Background: a robot's axes are driven along fixed, open toothed belts. Each belt end needs an anchorage that can be pulled taut and then locked.

Requirements:
- Belt: HTD 5M, 25 mm wide, 5 mm pitch, teeth 2.06 mm high and 2.94 wide, body 1.74 mm thick. It lies teeth down, its tooth land 18 mm above the mounting seat.
- Pull: up to 1,320 N, of which 880 N are the belt's pretension and 440 N are half of the drive's 880 N; the other half slackens the belt's other end.
- Two M5 tightening screws act along the belt, 8 mm above the seat and 10 mm either side of the belt's middle.
- The seat has two M5 threads, 21 mm either side of the middle. At least 6 mm of adjustment is needed.
- A flat steel plate, 52 x 55 mm, closes the top, with four M4 screws on 32 x 38 mm. It has two slots along the belt for the locking screws, 5.5 mm wide and 21 mm either side of the middle.
- The belt must be replaceable without special tools.
- Yearly need: 2,400.

The belt should be held by its teeth, with friction only as a help. I mill a block of 6061, 52 x 55 x 19.5 mm, with eleven grooves at 5 mm pitch. The outermost two break through the end faces, so nine teeth are fully held: 1,320 / 9 = 147 N each. Grooves 3 mm wide and 2.2 deep just clear the tooth.

The belt's back lies in a channel 28 mm wide and 1.5 deep. Under the closing plate the 1.74 mm body is squeezed by 14%, which keeps the teeth down.

Two M5 threads in the end face take the tightening screws. Two slots, 6 mm wide, let the M5 locking screws pass while the block moves; the centres of each slot's round ends are 8 mm apart. The pull acts about 10 mm above the tightening screws and would tip the block, so the locking screws also hold it down. M4 threads, 14 mm deep, hold the plate.

The model, in FreeCAD:

```python
"""Belt clamp."""

import math
import FreeCAD as App
import Part
from FreeCAD import Vector

UP, RIGHT = Vector(0, 0, 1), Vector(1, 0, 0)
BOTH = (-1, 1)
PITCH = {3: 0.5, 4: 0.7, 5: 0.8, 6: 1, 8: 1.25, 12: 1.75, 16: 2}
BELT_W = 25
BELT_PITCH = 5
CLAMP_L = 52
CLAMP_W = 55
CLAMP_H = 18
GROOVES, GROOVE_L, GROOVE_W, GROOVE_DEPTH = [k * BELT_PITCH for k in range(-5, 6)], BELT_W - 0.5, 3, 2.2
CLAMP_SCREWS = [(a * 16, b * 19) for a in BOTH for b in BOTH]
BELT_NIP, CHANNEL_W = 1.5, 28  # the channel under a clamp's plate squeezes the belt's back by 14%
JACK_SPAN, JACK_H = 10, 8  # the two screws that pull a clamp
HOLD_SPAN, HOLD_TRAVEL, HOLD_SLOT = 21, 4, 6  # the two screws, in slots, that lock it to its seat once the belt is taut


def slots(ends, width, z, height):
    """Slots between the centres of their ends."""
    solids = []
    for (ax, ay), (bx, by) in ends:
        a, b = Vector(ax, ay, z), Vector(bx, by, z)
        run = b - a
        run.normalize()
        along = run * (width / 2)
        side = Vector(-along.y, along.x, 0)
        outline = [
            Part.LineSegment(a - side, b - side),
            Part.Arc(b - side, b + along, b + side),
            Part.LineSegment(b + side, a + side),
            Part.Arc(a + side, a - along, a - side),
        ]
        face = Part.Face(Part.Wire([e.toShape() for e in outline]))
        solids.append(face.extrude(Vector(0, 0, height)))
    return solids


def block(x0, x1, y0, y1, z0, z1):
    return Part.makeBox(x1 - x0, y1 - y0, z1 - z0, Vector(x0, y0, z0))


def drill(shape, points, face, d, depth):
    """Holes into a face that looks that way."""
    for p in points:
        shape = shape.cut(Part.makeCylinder(d / 2, depth, Vector(*p), face * -1))
    return shape


def tap(shape, points, face, m, depth):
    """Blind threads, drilled three pitches deeper."""
    core, drilled = round(m - PITCH[m] + 0.01, 1), depth + 3 * PITCH[m]
    shape = drill(shape, points, face, m, depth)
    shape = drill(shape, points, face, core, drilled)
    for p in points:
        tip = Part.makeCone(core / 2, 0, core / 2 / math.tan(math.radians(59)), Vector(*p) - face * drilled, face * -1)
        shape = shape.cut(tip)
    return shape


def hold_slots(width, z, height):
    return slots([((-HOLD_TRAVEL, a * HOLD_SPAN), (HOLD_TRAVEL, a * HOLD_SPAN)) for a in BOTH], width, z, height)


def make_belt_clamp():
    """Grooved for nine teeth of HTD 5M belt, which runs along x; two screws pull it toward +x."""
    top = CLAMP_H + BELT_NIP
    clamp = block(-CLAMP_L / 2, CLAMP_L / 2, -CLAMP_W / 2, CLAMP_W / 2, 0, top)
    clamp = clamp.cut(block(-CLAMP_L / 2, CLAMP_L / 2, -CHANNEL_W / 2, CHANNEL_W / 2, CLAMP_H, top))
    grooves = [((x, -GROOVE_L / 2), (x, GROOVE_L / 2)) for x in GROOVES]
    for groove in slots(grooves, GROOVE_W, CLAMP_H - GROOVE_DEPTH, GROOVE_DEPTH):
        clamp = clamp.cut(groove)
    for slot in hold_slots(HOLD_SLOT, 0, top):
        clamp = clamp.cut(slot)
    clamp = tap(clamp, [(x, y, top) for x, y in CLAMP_SCREWS], UP, 4, 14)
    clamp = tap(clamp, [(CLAMP_L / 2, a * JACK_SPAN, JACK_H) for a in BOTH], RIGHT, 5, 16)
    return clamp.removeSplitter()


result = make_belt_clamp()
Part.show(result)
```
